Upper hull of a pool robot, 20,000 a year. It closes the suction chamber and passes 150 N from the handle to the chassis, in sun and chlorine.

Datum: floor, midway between axles; x rearward. The chassis seam lies at z 122 in front, 156 behind, 181.5 between, with 88 mm arches about the axles (x ±121, z 93.5). Chassis screws, 4.2 mm, rise at x -32, 54, 144, y ±134, z 173, and at (-196, 0, 125). A tower fills the roof from x -168 to 140; its flanks, y ±118 at x -30, z 213, lean in 15°. It hangs on 3.5 mm screws at (-75, ±134) and (95, ±130), z 183.5. A hand pocket, 90 mm wide outside, passes through the nose. Handle feet: (-181, ±53, 178.5). Lid pins, 3 mm: (174.5, ±92, 212); its tail sweeps 13 mm radius. Bumper pegs, 4 mm: y ±46, z 134. The charging socket's seat overhangs the left edge at x -34. Tracks start at y ±148.

A large visible skin in the sun, with many bosses, suits injection-moulded ASA. The wall is 2.8 mm.

The sides stand at y ±146, 2 mm inside the tracks. To keep the suction in, the rim is drawn 0.05 mm from the seam, the roof opening 0.1 mm from tower and pocket, and the tail 0.2 mm from the lid's arc. A moulding 394 mm long doesn't hold such gaps by itself: 0.1 % of shrinkage is 0.4 mm. The screws hold the rim down, but they can't close it lengthwise where the arches fall toward nose and tail: half of that 0.4 mm is four times the 0.05 mm drawn. There, at the roof opening and at the lid's arc the shell can jam or leak, so its mould must be corrected to the first mouldings of shell, chassis, tower and lid.

Bosses for the screws grow from the inside of the skin. The 4.2 mm pilots end in a point, which leaves more wall under the visible face.

Each handle foot may pull with 75 N, so it gets a seat 5 mm thick with a hole for a screw from below. The hinge lugs are 4.2 mm wide, with 2.94 mm holes that grip the pins. Two 4.2 mm holes locate the bumper, and a notch clears the socket's seat.

The part in build123d (millimetres):

```python
"""Shell."""

import functools
import math
from build123d import *

WALL = 2.5
DRAFT = 0.6  # least draft, on ribs, bosses and bores
CUT = Mode.SUBTRACT
SIDES = (-1, 1)  # left, right
AXLE_X, AXLE_Z = 121, 93.5
SEAM_GAP, SLIP_GAP, SWING_GAP = 0.05, 0.1, 0.2
NOSE_X = -205
SEAM_R = 88
SEAM_FRONT_Z = 122
SEAM_REAR_Z = 156
CHANNEL_X, CHANNEL_Y, LEDGE_Z = (-32, 54, 144), 134, 174
NOSE_WELL, NOSE_WELL_Z = (-196, 0), 126  # a driver reaches it from below
SHELL_ROWS = [
    (-206, 0, 119, 1, 175, -165, 0, 187, 0.15, 0),
    (-206, 40, 119, 1, 175, -165, 30, 187, 0.15, 0),
    (-206, 80, 119, 1, 175, -164, 58, 188, 0.15, 0),
    (-205.5, 114, 119, 1, 175, -158, 82, 192, 0.15, 0),
    (-198, 137, 126, 1, 178, -150, 99, 197, 0.1, 0),
    (-175, 146, 150, 1, 188, -137, 113, 204, 0, 0),
    (-135, 146, 174, 1, 203, -114, 121, 211, 0, 0),
    (-85, 146, 178, 1, 207, -85, 121, 213, 0, 0),
    (-45, 146, 178, 1, 207, -45, 120, 213.3, 0, 0),
    (-12, 146, 178, 1, 206, -12, 119, 213.3, 0, 0),
    (8, 146, 178, 3, 200, 8, 120, 207, 0, 0),
    (27, 146, 178, 5, 195, 27, 120, 202, 0, 0),
    (57, 146, 178, 9, 200, 57, 118, 209, 0.5, 0.5),
    (99, 146, 178, 13, 207, 99, 114, 217, 0.9, 2),
    (141, 146, 172, 17, 216, 138, 110, 225, 1, 3),
    (166, 145, 158, 19, 221, 154, 107, 224, 1, 3),
    (182, 132, 152, 14, 222, 161, 100, 223, 1, 2),
    (187.5, 106, 152, 7, 222, 163, 87, 223, 1, 0),
    (188, 52, 152, 6.5, 222, 164, 44, 223, 1, 0),
    (188, 0, 152, 6.5, 222, 164, 0, 223, 1, 0),
]
SHELL_WALL = 2.8
NOSE_PEG_Y, NOSE_PEG_Z = 46, 134
TAIL_NOTCH = [(168, 240), (169.5, 213.5), (181, 203.5), (200, 203.5), (200, 240)]
TOWER_BASE, TOWER_TOP, TOWER_NOSE, TOWER_END = 181, 245, -168.5, 140
FLANK_Y, FLANK_AT, FLANK_LEAN, FLANK_TAPER, FRONT_LEAN = 118, (-30, 213), 15, 2, 34
HOOD_TABS = ((-75, 134), (95, 130))
HANDLE_FOOT = (-181, 53)
FOOT_Z = 178.5
FOOT_SEAT = 5  # under the handle's foot
HAND_HOLE = (-168, -134, 56)  # front, back, half width
POCKET_FRONT, POCKET_HALF, POCKET_Z = -187, 43.5, 162  # room for four fingers under the handle, 22 to 31 high
LID_HALF = 108
SWING_R = 13
LID_HINGE = (174.5, 212)
LUG_Y = 92
LUG_W = 4.2
PIN_D = 3
PORT_X = -34
PORT_Y = -119.1
SMALL, MEDIUM, LARGE = 2.9, 3.5, 4.2
PILOT = {SMALL: 2.4, MEDIUM: 2.9, LARGE: 3.5}  # at the mouth
CLEAR = {SMALL: 3.3, MEDIUM: 3.9, LARGE: 4.6}
BOSS = {SMALL: 6.4, MEDIUM: 7.6, LARGE: 8.8}
PILOT_POINT, PILOT_TIP = 3, 1  # the tapered end of a large pilot under the outer skin


def lean(length, angle=DRAFT):
    return length * math.tan(math.radians(angle))


def polar(r, angle):
    return r * math.cos(math.radians(angle)), r * math.sin(math.radians(angle))


def shape(points, plane=Plane.XY, radius=0):
    """A sketch of straight lines, its corners rounded."""
    face = Face(Wire.make_polygon(points))
    return plane * (face.fillet_2d(radius, face.vertices()) if radius else face)


def oblong(x0, x1, half, radius, z=0, y=0):
    return shape([(x0, y - half), (x1, y - half), (x1, y + half), (x0, y + half)], Plane.XY.offset(z), radius)


def peg(d, height, mode=Mode.ADD, angle=DRAFT):
    """A drafted boss, or a cored hole, from each location up (or down, if height is negative); d is at the location."""
    end, way = d / 2 - lean(abs(height), angle), (0 if height > 0 else 180, 0, 0)
    seat = (Align.CENTER, Align.CENTER, Align.MIN)
    if angle:
        return Cone(d / 2, end, abs(height), rotation=way, align=seat, mode=mode)
    return Cylinder(d / 2, abs(height), rotation=way, align=seat, mode=mode)


def skin_pilot(screw, depth):
    """A pilot from each location up into a boss under the outer skin. A large one ends in a point, which leaves that skin its wall."""
    shank = depth - PILOT_POINT if screw == LARGE else depth
    peg(PILOT[screw], shank, CUT)
    if screw == LARGE:
        with Locations((0, 0, shank)):
            Cone(PILOT[screw] / 2 - lean(shank), PILOT_TIP / 2, PILOT_POINT, align=(Align.CENTER, Align.CENTER, Align.MIN), mode=CUT)


def block(x0, x1, y0, y1, z0, z1, angle=DRAFT, radius=0):
    """A drafted block, rib or pocket, that narrows from z0 toward z1."""
    t, half, y = lean(abs(z1 - z0), angle), abs(y1 - y0) / 2, (y0 + y1) / 2
    ends = oblong(x0, x1, half, radius, z0, y), oblong(x0 + t, x1 - t, half - t, radius and radius - t, z1, y)
    return Solid.make_loft([end.outer_wire() for end in ends], ruled=True)


def across(edges, half=200):
    """A side view of points or edges, drawn right across the robot."""
    wire = Wire(edges) if isinstance(edges[0], Edge) else Wire.make_polygon(edges)
    return Solid.extrude(Plane.XZ.offset(-half) * Face(wire), (0, -2 * half, 0))


def lines(*points):
    return [Edge.make_line(a, b) for a, b in zip(points, points[1:])]


def smooth(rows, count, columns=1):
    """Evenly spaced rows on curves that pass through the given ones and never overshoot them."""
    steps = [math.dist(a[:columns], b[:columns]) for a, b in zip(rows, rows[1:])]
    rates = [[(v - u) / h for u, v in zip(a, b)] for a, b, h in zip(rows, rows[1:], steps)]
    slopes = [rates[0], *([2 * p * q / (p + q) if p * q > 0 else 0 for p, q in zip(a, b)] for a, b in zip(rates, rates[1:])), rates[-1]]
    out = []
    for i in range(count):
        s, k = i * sum(steps) / (count - 1), 0
        while k < len(steps) - 1 and s > steps[k]:
            s, k = s - steps[k], k + 1
        t, h = s / steps[k], steps[k]
        out.append([(1 + 2 * t) * (1 - t) ** 2 * a + t * (1 - t) ** 2 * h * p + t * t * (3 - 2 * t) * b + t * t * (t - 1) * h * q
                    for a, b, p, q in zip(rows[k], rows[k + 1], slopes[k], slopes[k + 1])])
    return out


def flank(x, z):
    return FLANK_Y - lean(z - FLANK_AT[1], FLANK_LEAN) - lean(x - FLANK_AT[0], FLANK_TAPER)


def tower_outline(z, inset=0):
    nose = TOWER_NOSE + lean(z - TOWER_BASE, FRONT_LEAN)
    bend = nose + 52 - lean(z - TOWER_BASE, 11)
    nose, end = nose + inset / math.cos(math.radians(FRONT_LEAN)), TOWER_END + (20 if inset else -lean(z - TOWER_BASE, 1))
    at = lambda x, side: Vector(x, side * (flank(x, z) - inset / math.cos(math.radians(FLANK_LEAN))), z)
    corners = [Edge.make_bezier((nose, side * 46, z), at(nose, side), at(bend, side), weights=[1, 0.8, 1]) for side in SIDES]
    return Wire([*lines((nose, -46, z), (nose, 46, z)), corners[1], *lines(at(bend, 1), at(end, 1), at(end, -1), at(bend, -1)), corners[0]])


@functools.cache
def tower(inset=0):
    past = 2 if inset else 0
    return Solid.make_loft([tower_outline(z, inset) for z in (TOWER_BASE - past, TOWER_TOP + past)], ruled=True)


def tower_room(gap):
    """The opening in the shell that the tower fills."""
    return tower(-gap) & block(-200, TOWER_END + gap, -150, 150, 170, 250, 0)


def shoulder(row, depth):
    """The shell's profile at one row, that far under its surface: the plane, and rim, handle, knee, handle and top edge in it. The top edge runs on into the tower."""
    x, y, z, knee_in, knee_z, top_x, top_y, top_z, sharp, hollow = row
    top = Vector(top_x, top_y, top_z - 3)
    if top_x < TOWER_END:
        top = tower_outline(top.Z, -0.95).closest_points(top)[0]
    way = Vector(top.X - x, top.Y - y if y > 1e-6 else 0, 0)
    a, k, c = Vector(0, z), Vector(knee_in, knee_z), Vector(way.length, top_z)
    low, high = (Vector(d.Y, -d.X).normalized() for d in (k - a, c - k))
    a, k, c = a + Vector(depth / low.X, 0), k + (low + high) * (depth / (1 + low.dot(high))), c + Vector(0, depth / high.Y)
    under, over = (a + k) / 2, (k + c) / 2
    knee = (under + over) / 2 * (1 - sharp) + k * sharp
    return Plane((x, y, 0), way, way.cross(Vector(0, 0, 1))), (a, under + Vector(hollow, 0), knee, over, c + (c - over).normalized() * 4.5)


@functools.cache
def shell_band(inside=False):
    """The shell's wall on the right side; or, with inside, all that lies under the middle of that wall."""
    sections = []
    for row in smooth(SHELL_ROWS, 48, 2):
        plane, p = shoulder(row, SHELL_WALL / 2 if inside else 0)
        if inside:
            p = (*p[:4], p[4] + (p[4] - p[3]).normalized())
        edges = [Edge.make_bezier(*p[:3]), Edge.make_bezier(*p[2:])]
        if inside:
            edges += lines(p[4], (p[4].X, 105), (p[0].X, 105), p[0])
        else:
            q = shoulder(row, SHELL_WALL)[1][::-1]
            edges += [*lines(p[4], q[0]), Edge.make_bezier(*q[:3]), Edge.make_bezier(*q[2:]), *lines(q[4], p[0])]
        sections.append(plane * Wire(edges))
    return Solid.make_loft(sections)


def under_seam(gap=0):
    """All that lies under the seam between chassis and shell, which arches over the tracks."""
    r, top = SEAM_R + gap, AXLE_Z + SEAM_R + gap
    arcs = []
    for side, z in zip(SIDES, (SEAM_FRONT_Z + gap, SEAM_REAR_Z + gap)):
        low = math.degrees(math.asin((z - AXLE_Z) / r))
        arcs.append([(side * (AXLE_X + u), AXLE_Z + v) for u, v in (polar(r, a) for a in (90, 45 + low / 2, low))])
    (_, _, front), (_, _, rear) = arcs
    return across([*(Edge.make_three_point_arc(*arc) for arc in arcs), *lines((-AXLE_X, top), (AXLE_X, top)),
                   *lines(rear, (300, rear[1]), (300, -60), (-300, -60), (-300, front[1]), front)])


def swing(r, lift=0):
    """The arc about the lid's hinge on which its tail meets the shell."""
    return [(LID_HINGE[0] + u, LID_HINGE[1] + v + lift) for u, v in (polar(r, angle) for angle in (-72, -55, -38))]


def lid_room():
    """The opening that the lid's tail needs between the shell's fins."""
    arc = swing(SWING_R + SWING_GAP)
    side_view = across([Edge.make_three_point_arc(*arc), *lines(arc[2], (200, arc[2][1]), (200, 250), (130, 250), (130, 192), (arc[0][0] - 3, 192), arc[0])])
    half = LID_HALF + SWING_GAP + lean(50)
    return side_view & block(TOWER_END - 2, 205, -half, half, 252, 190)


def hand_pocket(grow=0):
    return block(POCKET_FRONT - grow, HAND_HOLE[1] + 0.9 + grow, -POCKET_HALF - grow, POCKET_HALF + grow, 240, POCKET_Z - grow, 1, 10 + grow)


def shell_bosses():
    """x, y, z of the foot, the screw, and how deep the boss is cored."""
    return [*((x, CHANNEL_Y, LEDGE_Z - 1, LARGE, depth) for x, depth in zip(CHANNEL_X, (30, 23, 19.5))), (*NOSE_WELL, NOSE_WELL_Z - 1, LARGE, 38.5),
            *((x, y, TOWER_BASE + WALL, MEDIUM, depth) for (x, y), depth in zip(HOOD_TABS, (20, 21)))]


def lug_slab():
    """The drafted sides of a hinge lug."""
    half = LUG_W / 2 + lean(LID_HINGE[1] - 150)
    return block(160, 200, LUG_Y - half, LUG_Y + half, 150, 226)


x, z = LID_HINGE
with BuildPart() as bosses:
    for bx, by, bz, screw, _ in shell_bosses():
        with Locations((bx, by, bz)):
            peg(BOSS[screw], 48, angle=-DRAFT)
        if by:
            add(block(bx - 1.2, bx + 1.2, by, 150, 225, TOWER_BASE + WALL + 1))
    add(block(NOSE_X - 5, NOSE_WELL[0], -1.1, 1.1, 160, NOSE_WELL_Z + 7))
    with Locations((*HANDLE_FOOT, FOOT_Z)):
        peg(13.6, 10, angle=-2)
    # Step that closes the fin behind the lid's tail
    (x0, z0), (x1, z1), (x2, z2) = TAIL_NOTCH[:3]
    extrude(shape([(x0 - WALL, z0), (x1 - WALL, z1 - 1), (x2 - 1, z2 - WALL), (190, z2 - WALL), (190, z0)], Plane.XZ.offset(-106)), 40, dir=(0, 1, 0))
    # Cheek that closes it beside the tower's end and the lid's skirt
    add(block(TOWER_END - 20, TOWER_END + 2.5, 106, 113.4, 230, 215.5))
    add(block(TOWER_END, 190, 106, LID_HALF + 3, 230, 190) & across([(TOWER_END, 216), (x2 - 2, 196), (195, 196), (195, 235), (TOWER_END, 235)]))
    add(shell_band(inside=True), mode=Mode.INTERSECT)
with BuildPart() as shell:
    add(shell_band())
    add(under_seam(SEAM_GAP), mode=CUT)
    add(bosses.part)
    for opening in (tower_room(SLIP_GAP), hand_pocket(WALL + SLIP_GAP), across(TAIL_NOTCH), lid_room()):
        add(opening, mode=CUT)
    for bx, by, bz, screw, depth in shell_bosses():
        with Locations((bx, by, bz)):
            skin_pilot(screw, depth)
    # Seat of the handle's foot
    with Locations((*HANDLE_FOOT, FOOT_Z)):
        peg(13.6, -FOOT_SEAT, angle=2)
        peg(13.6, 1.5, angle=30)
        peg(9, 6, CUT, -2)
        peg(CLEAR[LARGE], -FOOT_SEAT - 1, CUT)
    # Hinge lug on the tail wall; its blade fills the slot in the lid
    with BuildPart():
        with BuildSketch(Plane.XZ.offset(-LUG_Y)):
            with Locations((x, z)):
                Polygon((-3.5, -2), (7, -26), (9.2, -26), (8.2, -11), (6.8, -11), (6.6, 6.6), (4.8, 8), (-3, 2.5), align=None)
                Circle(4.2)
                Circle(PIN_D / 2 - 0.03, mode=CUT)
        extrude(amount=LUG_W, both=True)
        add(lug_slab(), mode=Mode.INTERSECT)
    # Hole for a peg of the bumper
    with Locations(Plane.YZ.offset(NOSE_X - 5).location * Pos(NOSE_PEG_Y, NOSE_PEG_Z)):
        peg(4.2, 12, CUT, 0)
    mirror(about=Plane.XZ)
    # Notch for the seat of the charging socket
    add(block(PORT_X - 15.6, PORT_X + 15.6, PORT_Y - SLIP_GAP, PORT_Y + 10, 205, 220, 0), mode=CUT)

result = shell.part
```
